A flat spring ends in a loop round a pillar. This part holds the loop shut for the life of the toy.

- It joins two layers of hardened strip, each 0.2 mm thick and 5 mm wide, lying 0.02 mm apart. Both have a 1.6 mm hole.
- On the side toward the spring, the next coil is as little as 0.6 mm from the strip when the spring is at rest. Nothing may touch it.
- The other side is open for at least 1 mm.
- Load: if an owner overwinds the spring, the strip pulls with 80 N. Half of that reaches this joint, in shear.
- It is fitted cold, after the strip has been hardened. No heat may reach the strip.
- Dry, lightly oiled. 2,000 a year.

Heat is ruled out and the layers are too thin for a thread, which leaves a solid rivet. I head it cold from C10C wire, soft enough to upset against hard strip without cracking it, and zinc plate it.

The shank is 1.5 mm for the 1.6 mm holes. At 40 N it carries 40/1.77 = 23 MPa in shear, and the strip's hole edge 40/(1.5 × 0.2) = 133 MPa.

The grip is only 0.42 mm. The flat head, 2.6 × 0.4 mm, goes on the open side. The tail is upset to 2.2 × 0.5 mm on the spring's side, which leaves about 0.1 mm to the next coil. Before riveting, the tail needs 1.1 mm of plain shank to fill that shape. Both ends stay well inside the 5 mm width of the strip.

The model, in build123d:

```python
"""Spring rivet."""

from build123d import *

RIVET_D = 1.5
RIVET_TAIL = (2.2, 0.5)
SPRING_T = 0.2
SPRING_RIVET_HEAD = (2.6, 0.4)
ON_BASE = (Align.CENTER, Align.CENTER, Align.MIN)


def rivet_head(head):
    """A flat head under z = 0."""
    with BuildPart() as part:
        with Locations((0, 0, -head[1])):
            Cylinder(head[0] / 2, head[1], align=ON_BASE)
        fillet(part.edges().sort_by(Axis.Z)[0], 0.2)
    return part.part


SPRING_LAP = SPRING_T + 0.02
upset = True
head = SPRING_RIVET_HEAD
grip = SPRING_LAP + SPRING_T
upset = upset

with BuildPart() as part:
    add(rivet_head(head))
    Cylinder(RIVET_D / 2, grip if upset else grip + RIVET_TAIL[1] * (RIVET_TAIL[0] / RIVET_D) ** 2, align=ON_BASE)
    if upset:
        with Locations((0, 0, grip)):
            Cylinder(RIVET_TAIL[0] / 2, RIVET_TAIL[1], align=ON_BASE)

result = part.part
```
